Coloured LEDs light a toy robot's belly window, and this piece has to blend them into one even glow. Take the centre of the belly's round form as datum. The window's flange offers a seat of 39.95 mm radius, spherical below the datum and an upright cylinder above it. The clear opening runs from 24.5 mm below to 16.3 mm above the datum, about 62 mm wide near the top and narrowing downward with rounded corners; the flange reaches 1.1 to 1.3 mm beyond it.

The LED board's face is a flat plane 18.1 mm ahead of the datum. A reflector cup stands on it, and its rim, along the opening's outline, will be cut to follow your back face and press you onto the seat. There is no other load. We need 100,000 a year for indoor use.

The LEDs' plane lies about 21 mm behind the middle of the diffuser but only 5 mm behind its side edges, so clear plastic would show them as dots. I use milky polypropylene, which scatters the light in its whole thickness.

The piece is a plain curved sheet, 1 mm thick everywhere, so the tint stays even. Its front has the seat's 39.95 mm radius and its back 38.95 mm, again spherical below and cylindrical above, so it lies flat on the flange and gives the reflector a smooth face to press on.

The outline follows the opening 0.9 mm further out. That covers the opening completely, yet stays at least 0.2 mm inside the flange's edge. Clamping holds it, so it needs no holes or tabs that would cast shadows. It is injection moulded, with the parting along the back and the gate on the upper edge, outside the lit area.

The part in OpenSCAD (millimetres):

```openscad
// Belly diffuser. The datum, the centre of the belly's round form, is at x = 0, y = 0, z = 52; the front is toward -y and z points up.

$fn = 192;

WALL = 1.8;  // head and body shells
BODY_R = 43;
BOWL_Z = 52;
WINDOW_HALF = [[0, 68.3, 0], [31.4, 68.3, 7.5], [30, 47, 45], [19, 27.5, 17], [0, 27.5, 0]];  // x, z, corner radius
DIFFUSER_LAP = 0.9;
DIFFUSER_T = 1.0;

FLANGE_DEPTH = WALL + 0.05;
DIFFUSER_DEPTH = FLANGE_DEPTH + 1.2;

ARC_STEPS = 24;

function unit(v) = v / norm(v);

// The arc at clockwise corner p between its neighbours a and b, grown by an offset.
function corner_arc(a, p, b, radius, grow) =
    let (
        u = unit(a - p),
        v = unit(b - p),
        half = acos(u * v) / 2,
        centre = p + unit(u + v) * radius / sin(half),
        first = atan2(-u[0], u[1]),
        turn = 180 - 2 * half
    )
    [for (i = [0:ARC_STEPS])
        let (t = first - turn * i / ARC_STEPS)
        centre + (radius + grow) * [cos(t), sin(t)]];

// A convex polygon of clockwise corners [u, v, radius], grown by an offset.
module figure(corners, grow = 0) {
    n = len(corners);
    xy = [for (c = corners) [c[0], c[1]]];
    polygon([for (i = [0:n - 1])
        each corner_arc(xy[(i + n - 1) % n], xy[i], xy[(i + 1) % n], corners[i][2], grow)]);
}

// The corners of a symmetric figure from those of its right half, which begins and ends on the middle.
function both_sides(half) = concat(
    [for (i = [1:len(half) - 2]) half[i]],
    [for (i = [len(half) - 2:-1:1]) [-half[i][0], half[i][1], half[i][2]]]
);

module window_outline(grow) {
    figure(both_sides(WINDOW_HALF), grow);
}

// The profile of the belly's surface, so far inside the body's, from the bottom up.
function ball_ended(inset) =
    let (r = BODY_R - inset, steps = $fn / 4)
    concat(
        [for (i = [0:steps])
            let (t = -90 + 90 * i / steps)
            [r * cos(t), BOWL_Z + r * sin(t)]],
        [[r, 90]]
    );

// The front half of the belly's shell.
module belly_shell() {
    outer = ball_ended(DIFFUSER_DEPTH);
    inner = ball_ended(DIFFUSER_DEPTH + DIFFUSER_T);
    rotate([0, 0, 180])
        rotate_extrude(angle = 180)
            polygon(concat(outer, [for (i = [len(inner) - 1:-1:0]) inner[i]]));
}

module belly_diffuser() {
    intersection() {
        belly_shell();
        translate([0, -19, 0])
            rotate([90, 0, 0])
                linear_extrude(height = 46 - 19)
                    window_outline(DIFFUSER_LAP);
    }
}

belly_diffuser();
```
